It joins a welding robot's forearm tube to the wrist and houses the wrist's bending drive. From the wrist centre, x forward, y left, z up:
- Tube: pilot 78 across, 4 long, ending at x −198; four M6 threads at (±20, ±25), 5 mm pin at z 32.
- Reducer: seat y 48, flange 72, spigot 58 × 14.5, eight M3 on 65.5.
- Trunnion: seat y −48, pilot 40, four M4 on 49.
- Wrist body: within y ±37.5, swings ±130°, reaches 74 back.
- Motor: 40 square, lying across from y 48 to −48 at x −139.5; its plate seats at y 48 with two M4 at z ±28.5.
- Covers: seats at y ±58, M3 at (x, z) (−172, ±28.5), (−72, ±41.5), (30, ±30).
- Lead ties: on the right cheek at y −48, M5 at (x, z) (−143, 29), (−105, 0), (−80, 0), (−40, 9).
- Zero gauge: its 4 mm pin enters the top of the right cheek at x 0, y −44, 4 deep.

An 11 mm bundle of leads comes from the tube and goes to the right side. Load: 6 kg, 186 ahead of the centre; drive peak 35 N m. Yearly: 300.

This piece rides far out on the arm, so it must be light, and it is hollow nearly everywhere. An A356 sand casting with cores gives that, and the seats are milled afterwards.

Two cheeks hold the wrist from both sides. The gap of 79 leaves at least 2 mm on each side of the wrist body. Each cheek is 8.5 thick at its seat, sunk 10 mm below the cover's face, so drive and leads lie in shallow pockets.

Behind the gap, at x −95, a 7 mm web ties the cheeks together, 21 mm clear of the swinging wrist. Behind the web, the motor lies across in a room open to both sides, and the leads pass there to the right.

The round neck, 89 across, fits over the tube's pilot. Its four screws stand inside, so holes through the web let a long driver reach them from between the cheeks.

The part in build123d (millimetres):

```python
"""Fork. The wrist centre, from which the brief measures, lies at x = 595 here; the axes point the same ways.
J5 is the wrist's bending axis, J6 the tool's turning axis."""

import math
from functools import cache
from typing import NamedTuple
from build123d import *

WRIST_X = 595
FRONT, BACK, LEFT, RIGHT, UP, DOWN = (Vector(v) for v in ((1, 0, 0), (-1, 0, 0), (0, 1, 0), (0, -1, 0), (0, 0, 1), (0, 0, -1)))
RISING = (Align.CENTER, Align.CENTER, Align.MIN)
STOCK, DRAFT = 3, 1.5  # machining stock and draft of the sand castings
SHEET = 3.04
PITCH = {3: 0.5, 4: 0.7, 5: 0.8, 6: 1, 8: 1.25, 10: 1.5, 12: 1.75, 14: 2, 16: 2}
CLEARANCE = {3: 3.4, 4: 4.5, 5: 5.5, 6: 6.6, 8: 9, 10: 11, 12: 13.5, 14: 15.5, 16: 18}
SPOT_FACE = {3: 6.5, 4: 8, 5: 10, 6: 11, 8: 15, 10: 18, 12: 20, 14: 24, 16: 28}
DRILL_POINT = 140
ZERO_D = 4
ZERO_L = 4
TIE_T = 1.3
TIE_EYE_D = 10.6
TIE_EYE_T = 1.9
TIE_HEAD_L = 8
TIE_HEAD_H = 5.6
SMALL_PLUG = (10, 9, 25)
INLINE_R = 1.5
LATCH_H = 1.5
ENCODER_PLUG_D = 9.5
PLUG_TIED_AT = 6


def facing(point, way, x=None):
    """A place at the point, with its z along the way."""
    return Plane(Vector(point), x or (UP if abs(way.X) > 0.9 else FRONT), way).location


def at(place, *point):
    return (place * Pos(*point)).position


def along(place, way):
    return at(place, *way) - place.position


def ring(centre, way, pcd, count, start=0):
    return [at(facing(centre, way) * Rot(0, 0, start + k * 360 / count), pcd / 2, 0, 0) for k in range(count)]


class Bolts(NamedTuple):
    """Like screws: where their heads bear, the way the heads look, thread, length, and what they clamp."""
    heads: list
    way: Vector
    d: float
    length: float
    grip: float
    fine: float = 0

    @property
    def pitch(self):
        return self.fine or PITCH[self.d]

    @property
    def mouths(self):
        return [Vector(p) - self.way * self.grip for p in self.heads]

    @property
    def thread(self):
        return self.length - self.grip + 2 * self.pitch

    @property
    def core(self):
        return round(self.d - self.pitch + 0.001, 1)

    @property
    def drilled(self):
        return self.thread + 2 * self.pitch

    def moved(self, place):
        return self._replace(heads=[at(place, *p) for p in self.heads], way=along(place, self.way))


class Seat(NamedTuple):
    """A machined bore or round face: the middle of its floor, the way it opens, diameter, depth, lead-in chamfer."""
    floor: tuple
    way: Vector
    d: float
    depth: float
    lead: float = 0


class Land(NamedTuple):
    """A machined flat: its plane, the corner circles of its outline, and the height that is cleared over it."""
    plane: Plane
    corners: list
    depth: float


class Tie(NamedTuple):
    """A cable tie on a spacer: the foot of its screw, the way this stands, the way from it to the bundle, the bundle's size, the spacer's length."""
    foot: tuple
    way: Vector
    across: Vector
    bundle: float
    post: float

    @property
    def bolts(self):
        grip = self.post + TIE_EYE_T
        return Bolts([Vector(self.foot) + self.way * grip], self.way, 5, self.post + 10, grip)

    @property
    def eye(self):
        return facing(Vector(self.foot) + self.way * self.post, self.way, self.across)

    @property
    def loop(self):
        """The bundle's middle, from the eye."""
        return (TIE_EYE_D + self.bundle) / 2 + TIE_HEAD_H, 0, (TIE_HEAD_L + TIE_T + self.bundle) / 2

    @property
    def middle(self):
        return at(self.eye, *self.loop)


class PlugTie(NamedTuple):
    """A cable tie round the harness's halves of a motor's two plugs: the foot of its screw, the way this stands, the way from it to the plugs,
    the way from them to the motor, the power plug's size, and whether that stands on edge under the encoder plug."""
    foot: tuple
    way: Vector
    across: Vector
    looks: Vector
    power: tuple
    on_edge: bool = False

    @property
    def bolts(self):
        return Tie(self.foot, self.way, self.across, 0, 0).bolts

    @property
    def eye(self):
        return facing(self.foot, self.way, self.across)

    @property
    def sections(self):
        """The power plug's corners, and last the encoder plug's circle, from the eye."""
        x, z, r = TIE_EYE_D / 2 + TIE_HEAD_H, (TIE_HEAD_L + TIE_T) / 2, ENCODER_PLUG_D / 2
        wide, high = (self.power[0], self.power[1] - LATCH_H)[::-1 if self.on_edge else 1]
        return corners(x, z, x + wide, z + high, INLINE_R) + [(x + r, z + high + r, r) if self.on_edge else (x + wide + r, z + r, r)]

    @property
    def plugs(self):
        """Where the harness enters the power plug and the encoder plug."""
        (x0, z0, _), _, (x1, z1, _), _, (x, z, _) = self.sections
        latch, back = -self.across.normalized() if self.on_edge else self.way, self.looks.normalized() * PLUG_TIED_AT
        middles = at(self.eye, (x0 + x1) / 2, 0, (z0 + z1) / 2) + latch * LATCH_H / 2, at(self.eye, x, 0, z)
        return [facing(middle - back, self.looks, latch.cross(self.looks)) for middle in middles]


def side(y):
    """The plane at y, in which x and z are sketched; it looks to the right."""
    return Plane.XZ.offset(-y)


def corners(x0, y0, x1, y1, r):
    return [(x0 + r, y0 + r, r), (x1 - r, y0 + r, r), (x1 - r, y1 - r, r), (x0 + r, y1 - r, r)]


def arcs(circles, inset=0):
    """Start, middle and end of each arc of a band laid anticlockwise round circles (x, y, r); r is negative where it is hollow."""
    normals = [math.atan2(b[1] - a[1], b[0] - a[0]) - math.acos((a[2] - b[2]) / math.dist(a[:2], b[:2])) for a, b in zip(circles, circles[1:] + circles[:1])]
    found = []
    for (x, y, r), start, end in zip(circles, normals[-1:] + normals[:-1], normals):
        turn = (end - start) % math.tau - (math.tau if r < 0 else 0)
        found.append([(x + (r - inset) * math.cos(start + turn * k), y + (r - inset) * math.sin(start + turn * k)) for k in (0, 0.5, 1)])
    return found


def outline(plane, circles, inset=0):
    found = arcs(circles, inset)
    with BuildSketch(plane) as sketch:
        with BuildLine():
            for arc, following in zip(found, found[1:] + found[:1]):
                ThreePointArc(*arc)
                Line(arc[2], following[0])
        make_face()
    return sketch.sketch


def polygon(plane, points):
    with BuildSketch(plane) as sketch:
        Polygon(*points, align=None)
    return sketch.sketch


def turned(profile, place=Location(), mode=Mode.ADD):
    """Revolves a profile of (radius, height) about the z of a place."""
    revolve(polygon(Plane(place * Plane.XZ.location), profile), Axis(place), mode=mode)


def rod(start, way, d, length, mode=Mode.ADD, d_end=None):
    with Locations(facing(start, way)):
        if d_end:
            Cone(d / 2, d_end / 2, length, align=RISING, mode=mode)
        else:
            Cylinder(d / 2, length, align=RISING, mode=mode)


def sink(points, way, profile):
    """Cuts a turned hole at each point."""
    with BuildPart() as tool:
        turned(profile)
    with Locations(*[facing(p, way) for p in points]):
        add(tool.part, mode=Mode.SUBTRACT)


def bore(*seats):
    for s in seats:
        r = s.d / 2
        mouth = [(r, s.depth - s.lead), (r + s.lead, s.depth), (r + s.lead, s.depth + 1), (0, s.depth + 1)] if s.lead else [(r, s.depth), (0, s.depth)]
        sink([s.floor], s.way, [(0, 0), (r, 0), *mouth])


def level(*lands):
    for land in lands:
        extrude(outline(land.plane, land.corners), land.depth, dir=land.plane.z_dir, mode=Mode.SUBTRACT)


def clearance(bolts, sunk=0, over=STOCK):
    """Clearance holes; with a counterbore or spot face that clears so high over the heads' seat."""
    r, wide = CLEARANCE[bolts.d] / 2, SPOT_FACE[bolts.d] / 2
    top = [(r, 0), (wide, 0), (wide, sunk), (0, sunk)] if sunk else [(r, over), (0, over)]
    sink(bolts.heads, bolts.way, [(0, -bolts.grip - 0.5), (r, -bolts.grip - 0.5), *top])


def tapped(*sets):
    for b in sets:
        r, tip = b.core / 2, b.core / 2 / math.tan(math.radians(DRILL_POINT / 2))
        sink(b.mouths, b.way, [(0, 0.5), (b.d / 2, 0.5), (b.d / 2, -b.thread), (r, -b.thread), (r, -b.drilled), (0, -b.drilled - tip)])


def pin_hole(mouth, way, d, depth, over=0):
    """A reamed blind hole."""
    r = round(d - 0.2, 1) / 2
    sink([mouth], way, [(0, over), (d / 2, over), (d / 2, -depth), (r, -depth), (r, -depth - 1), (0, -depth - 1 - r / math.tan(math.radians(DRILL_POINT / 2)))])


def zero_holes(*holes):
    for mouth, way in holes:
        sink([mouth], way, [(0, 2), (ZERO_D / 2, 2), (ZERO_D / 2, -ZERO_L), (0, -ZERO_L - 0.3 * ZERO_D)])


def lean(height, angle=DRAFT):
    return height * math.tan(math.radians(angle))


def edges_at(part, axis, value):
    """The edges that lie in the plane where x, y or z has that value."""
    return [e for e in part.edges() if all(abs(getattr(e @ t, axis) - value) < 1e-3 for t in (0, 0.3, 0.6, 1))]


FLAT_LEAD_W = 9


class Reducer(NamedTuple):
    """The flange seats on z = 0, with the spigot below it and the output face above."""
    ratio: float
    grams: int
    flange_d: float
    flange_t: float
    spigot_d: float
    spigot_l: float
    body_d: float
    body_z: float
    out_d: float
    out_z: float
    bore: float


WAVE_J5 = Reducer(80, 480, 72, 6, 58, 14.5, 58, 6, 50, -18, 8)  # flat unit: the output is on the spigot's side
CHEEK_Y = 48
J5_UNIT = facing((WRIST_X, CHEEK_Y, 0), LEFT)


def case_bolts(unit, pcd, count, d, length, extra=0):
    return Bolts(ring((0, 0, unit.flange_t), UP, pcd, count, 180 / count), UP, d, length, unit.flange_t + extra)


J5_CASE = case_bolts(WAVE_J5, 65.5, 8, 3, 12)
QUARTERS = ((1, 1), (-1, 1), (-1, -1), (1, -1))
WRIST_BUNDLE_D = 11.2


class Belt(NamedTuple):
    """HTD 3M belt: teeth on it, on the motor's pulley and on the reducer's. The motor is at the origin, the reducer along x."""
    teeth: int
    small: int
    large: int
    width: float

    @property
    def radii(self):
        return [n * BELT_PITCH / math.tau for n in (self.small, self.large)]

    @property
    def centres(self):
        (r1, r2), c = self.radii, 100
        for _ in range(20):
            a = math.asin((r1 - r2) / c)
            c = (self.teeth * BELT_PITCH - r1 * (math.pi + 2 * a) - r2 * (math.pi - 2 * a)) / (2 * math.cos(a))
        return c

    @property
    def slant(self):
        return math.asin((self.radii[0] - self.radii[1]) / self.centres)

    @property
    def phases(self):
        """How far each pulley is turned so that its grooves take the belt's teeth."""
        top, run = math.pi / 2 - self.slant, self.centres * math.cos(self.slant)
        return math.degrees(top + BELT_PITCH / 2 / self.radii[0]), math.degrees(top - (BELT_PITCH / 2 - run) % BELT_PITCH / self.radii[1])


BELT_PITCH = 3
J5_BELT = Belt(117, 24, 24, 6)
J5_MOTOR_X = WRIST_X - J5_BELT.centres
J5_MOTOR = facing((J5_MOTOR_X, CHEEK_Y, 0), LEFT, BACK)
MOTOR_PLATE_BOLTS = Bolts([(0, y, SHEET) for y in (-28.5, 28.5)], UP, 4, 10, SHEET)
TUBE_D = 80
TUBE_END_X = 397
FORK_X, FORK_NECK_D, FORK_Y, GAP_Y, GAP_X = 393, 89, 58, 39.5, 500
FORK_SIDE = [(452, 0, 47), (WRIST_X, 0, 49)]
POCKET_INSET, FORK_HOLE_D, TRUNNION_PILOT_D = 11.5, 40, 40
NECK_BOLTS = Bolts([(TUBE_END_X + 16, 20 * i, 25 * k) for i, k in QUARTERS], FRONT, 6, 30, 16)
NECK_DOWEL_D, NECK_DOWEL_L, NECK_DOWEL = 5, 16, (TUBE_END_X, 0, 32)  # the tube's pilot centres the fork, so this is a diamond pin, which is free along the radius
NECK_FACE = Seat((FORK_X, 0, 0), BACK, FORK_NECK_D + 8, STOCK + 1)
NECK_SEAT = Seat((TUBE_END_X, 0, 0), BACK, TUBE_D - 2, TUBE_END_X - FORK_X, 0.5)
POCKETS = [Land(Plane((0, k * CHEEK_Y, 0), FRONT, LEFT * k), [(x, z, r - POCKET_INSET) for x, z, r in FORK_SIDE], FORK_Y - CHEEK_Y + 1) for k in (1, -1)]
J5_SPIGOT = Seat((WRIST_X, GAP_Y - 1, 0), LEFT, WAVE_J5.spigot_d, CHEEK_Y - GAP_Y + 1, 0.5)
J5_CASE_DRILLED = CHEEK_Y - GAP_Y + 1.5  # the holes of the J5 case screws go through the cheek
TRUNNION_SEAT = Seat((WRIST_X, 1 - GAP_Y, 0), RIGHT, TRUNNION_PILOT_D, CHEEK_Y - GAP_Y + 1, 0.5)
FORK_TIE = Tie((452, -CHEEK_Y, 29), RIGHT, DOWN, WRIST_BUNDLE_D, 0)  # holds the wrist's leads after their twist
J5_PLUG_TIE, J6_PLUG_TIE = PlugTie((490, -CHEEK_Y, 0), RIGHT, DOWN, BACK, SMALL_PLUG), PlugTie((515, -CHEEK_Y, 0), RIGHT, UP, FRONT, SMALL_PLUG)
LOOP_TIE = Tie((555, -CHEEK_Y, 9), RIGHT, UP, FLAT_LEAD_W, 6)  # holds the outer end of the J6 leads' coil
J5_ZERO = ((WRIST_X, -44, FORK_SIDE[1][2] - lean(44)), UP)
COVER_T = 5
COVERS = [facing((WRIST_X, k * FORK_Y, 0), LEFT * k) for k in (1, -1)]
COVER_BOLTS = Bolts([(x, k * y, COVER_T - 1) for x, y in ((-172, 28.5), (-72, 41.5), (30, 30)) for k in (1, -1)], UP, 3, 10, COVER_T - 1)
TRUNNION = facing((WRIST_X, -CHEEK_Y, 0), RIGHT)
TRUNNION_BOLTS = Bolts(ring((0, 0, 4), UP, 49, 4, 45), UP, 4, 12, 4)


@cache
def fork_outside():
    with BuildPart() as fork:
        loft([outline(side(y), FORK_SIDE, lean(abs(y))) for y in (-FORK_Y - STOCK, 0, FORK_Y + STOCK)], ruled=True)
        with BuildPart() as neck:
            for x, wide, high in ((FORK_X - STOCK, FORK_NECK_D, FORK_NECK_D), (FORK_X + 12, FORK_NECK_D + 2, FORK_NECK_D), (FORK_X + 32, 101, FORK_NECK_D + 0.5), (FORK_X + 58, 110, FORK_NECK_D + 1)):
                with BuildSketch(Plane.YZ.offset(x)):
                    Ellipse(wide / 2 + 0.01, high / 2)
            loft()
        fillet(fork.edges(Select.NEW), 8)
    return fork.part


@cache
def fork_room():
    """The gap between the cheeks, and behind it the J5 motor's room."""
    with BuildPart() as room:
        extrude(outline(Plane.XY.offset(-70), corners(GAP_X, -GAP_Y, WRIST_X + 75, GAP_Y, 6)), 140)
        extrude(outline(side(-32), corners(420, -37, GAP_X - 7, 37, 25)), 64, dir=LEFT)
        fillet(edges_at(room, "Y", -32) + edges_at(room, "Y", 32), 2)
        extrude(outline(side(-FORK_Y - 20), corners(422, -22.5, 482, 22.5, 6)), 2 * FORK_Y + 40, dir=LEFT)
        rod((FORK_X - 10, 0, 0), FRONT, FORK_HOLE_D, 50)
        for pocket in POCKETS:
            extrude(outline(pocket.plane.offset(STOCK), pocket.corners, STOCK), 30, dir=pocket.plane.z_dir)
    return room.part


with BuildPart() as fork:
    add(fork_outside())
    add(fork_room(), mode=Mode.SUBTRACT)
    split(bisect_by=side(FORK_Y), keep=Keep.TOP)
    split(bisect_by=side(-FORK_Y), keep=Keep.BOTTOM)
    level(*POCKETS)
    bore(NECK_FACE, NECK_SEAT, J5_SPIGOT, TRUNNION_SEAT)
    clearance(NECK_BOLTS, GAP_X - TUBE_END_X)  # the driver reaches them from between the cheeks
    pin_hole(NECK_DOWEL, BACK, NECK_DOWEL_D, NECK_DOWEL_L / 2 + 1)
    tapped(J5_CASE.moved(J5_UNIT), MOTOR_PLATE_BOLTS.moved(J5_MOTOR), TRUNNION_BOLTS.moved(TRUNNION), *[COVER_BOLTS.moved(place) for place in COVERS])
    for p in J5_CASE.moved(J5_UNIT).mouths:
        rod(p, RIGHT, J5_CASE.core, J5_CASE_DRILLED, Mode.SUBTRACT)
    tapped(FORK_TIE.bolts, J5_PLUG_TIE.bolts, J6_PLUG_TIE.bolts, LOOP_TIE.bolts)
    zero_holes(J5_ZERO)

result = fork.part
```
